Two laser scanners stand on a low shelf at the front of a floor-cleaning robot, and the shelf's steel arms, wiring and lamps need a smooth cover. From the scanners' seats and the line between their axes, 132 mm to each side of the centre, the bodies are 70 mm across and their windows start 48 mm up; M4 threads 31 mm up take the cover 91 mm out and 48 mm ahead, and 237 mm out at 207 and 273 mm behind; a lamp 78 mm long, whose top is 40.5 mm up, looks out of each flank 107 mm behind; and the middle must stay free rearward, out to 125 mm each side from 65 mm behind for a moving motor, and out to 195 mm from 115 mm behind for the feet of a sensor panel. The cover may reach 255 mm out and 85 mm ahead, sees splashes and knocks, and is made 400 times a year.

For 400 large, shallow covers a year I choose vacuum forming: one single-sided tool, then a router. The sheet is ABS, 3 mm thick, with 3 degrees of draft on the skirt.

The top lies 45 mm above the scanner seats, 3 mm below their windows, so it does not cut into the scan. The skirt falls 27 mm, which takes it past the threads that hold it. Holes of 76 mm leave 3 mm round each scanner.

The middle is routed out and open to the rear, which makes the cover a horseshoe; the opening reaches 202 mm to each side where the panel's feet stand. At the front only a neck 24 mm wide, stiffened by the skirt, joins the two halves. It is limp until it is screwed down, which I accept because the arms carry it.

Notches 79 mm wide in the flanks take the lamps. Six 4.5 mm holes in the skirt take the M4 screws from the side, so no screw breaks the top.

CAD program (CadQuery, mm):

```python
"""Shelf cover. The front is toward -y and up is +z; the scanners' seats lie at z = 165, and the line between their axes at y = -449."""

from math import atan2, cos, degrees, radians, sin, tan
import cadquery as cq

SHELF = [(66, -412, 6), (97, -518, 6), (178, -512, 70), (207, -385, 20), (229, -300, 8), (236, -284, 8), (236, -157, 6)]
SHELF_TOP, SHELF_LOW, SHELF_T, SHELF_DRAFT, SHELF_SCREW_Z = 210, 183, 3, 3, 196
ARM_T = 5
SHELF_CUT = [(150, -388, 20), (150, -342, 8), (202, -342, 8), (202, -130, 8)]
LIDAR_X = 132
LIDAR_Y = -449
LIDAR_HOLE = 76
LAMP_LONG, LAMP_TOP, LAMP_NOTCH_R = 78, 206, 3
SKIRT_NOTCH = (36, 3)
PAN_TOP = 160
SHELF_SEAT = PAN_TOP + ARM_T
SIDES = (1, -1)


def polar(r, angle, centre=(0, 0)):
    return centre[0] + r * cos(radians(angle)), centre[1] + r * sin(radians(angle))


def rounded(points, z, by=0.0):
    """A counterclockwise polygon at height z, grown all round; a third number gives each corner its radius before growth."""
    outline = cq.Workplane("XY", origin=(0, 0, z))
    corners = [cq.Vector(*p[:2]) for p in points]
    for i, corner in enumerate(corners):
        before = (corner - corners[i - 1]).normalized()
        after = (corners[(i + 1) % len(corners)] - corner).normalized()
        half = before.getAngle(after) / 2
        r = points[i][2] + (by if before.cross(after).z > 0 else -by)
        out = cq.Vector(before.y + after.y, -before.x - after.x)
        tip = corner + out * (by / (1 + before.dot(after)))
        start, end = tip - before * (r * tan(half)), tip + after * (r * tan(half))
        middle = tip + (after - before).normalized() * (r / cos(half) - r)
        outline = outline.lineTo(start.x, start.y) if i else outline.moveTo(start.x, start.y)
        outline = outline.threePointArc((middle.x, middle.y), (end.x, end.y))
    return outline.close()


def both_sides(points):
    """The corners of a symmetric outline, from those of its +x half."""
    return [*points, *[(-p[0], *p[1:]) for p in points[::-1] if p[0]]]


def flank(a, b, along):
    """A point so far along the side of the shelf from corner a to corner b, and the angle square to that side: outward if the corners follow SHELF's order, inward if they run back."""
    angle = degrees(atan2(b[1] - a[1], b[0] - a[0]))
    return polar(along, angle, a), angle - 90


SHELF_FIXINGS = [flank(SHELF[0], SHELF[1], 88), flank(SHELF[5], SHELF[6], 42), flank(SHELF[5], SHELF[6], 108)]
LAMP_FLANK = flank(SHELF[3], SHELF[4], 44)


def on_skirt(side, fixing, z, inward=0.0, lean=SHELF_DRAFT):
    """A place on the shelf cover's skirt, facing along the fixing's angle: out, but in for the skirt notches."""
    x, y = polar((SHELF_TOP - z) * tan(radians(SHELF_DRAFT)) - inward, fixing[1], fixing[0])
    i, j = polar(cos(radians(lean)), fixing[1])
    return cq.Plane(origin=(side * x, y, z), xDir=(-j, side * i, 0), normal=(side * i, j, sin(radians(lean))))


SHELF_SCREWS = [on_skirt(side, fixing, SHELF_SCREW_Z) for side in SIDES for fixing in SHELF_FIXINGS]
LAMPS = [on_skirt(side, LAMP_FLANK, SHELF_SEAT, 1, 0) for side in SIDES]
SKIRT_NOTCHES = [on_skirt(side, flank(SHELF[3], SHELF[2], 44), SHELF_LOW, 1, 0) for side in SIDES]


def shelf_form(wall=0.0, low=SHELF_LOW):
    return (
        rounded(both_sides(SHELF), low, (SHELF_TOP - low) * tan(radians(SHELF_DRAFT)) - wall)
        .extrude(SHELF_TOP - wall - low, taper=SHELF_DRAFT)
        .faces(">Z")
        .edges()
        .fillet(4.5 - wall)
    )


def notch(place, wide, long, top):
    """A cutter through the skirt, with round corners and its upper side at top."""
    outline = cq.Sketch().rect(wide, long).vertices().fillet(LAMP_NOTCH_R)
    return cq.Workplane(place).workplane(offset=-7).center(0, top - long / 2).placeSketch(outline).extrude(12)


cover = shelf_form().cut(shelf_form(SHELF_T, SHELF_LOW - 2))
cover = cover.cut(rounded(both_sides(SHELF_CUT), SHELF_LOW).extrude(SHELF_TOP + 1 - SHELF_LOW))
cover = cover.cut(
    cq.Workplane("XY", origin=(0, 0, SHELF_LOW))
    .pushPoints([(side * LIDAR_X, LIDAR_Y) for side in SIDES])
    .circle(LIDAR_HOLE / 2)
    .extrude(SHELF_TOP + 1 - SHELF_LOW)
)
for lamp in LAMPS:
    cover = cover.cut(notch(lamp, LAMP_LONG + 1, 60, LAMP_TOP - SHELF_SEAT))
for place in SKIRT_NOTCHES:
    cover = cover.cut(notch(place, SKIRT_NOTCH[0], 20, SKIRT_NOTCH[1]))
for screw in SHELF_SCREWS:
    cover = cover.cut(cq.Workplane(screw).circle(2.25).extrude(4, both=True))

result = cover
```
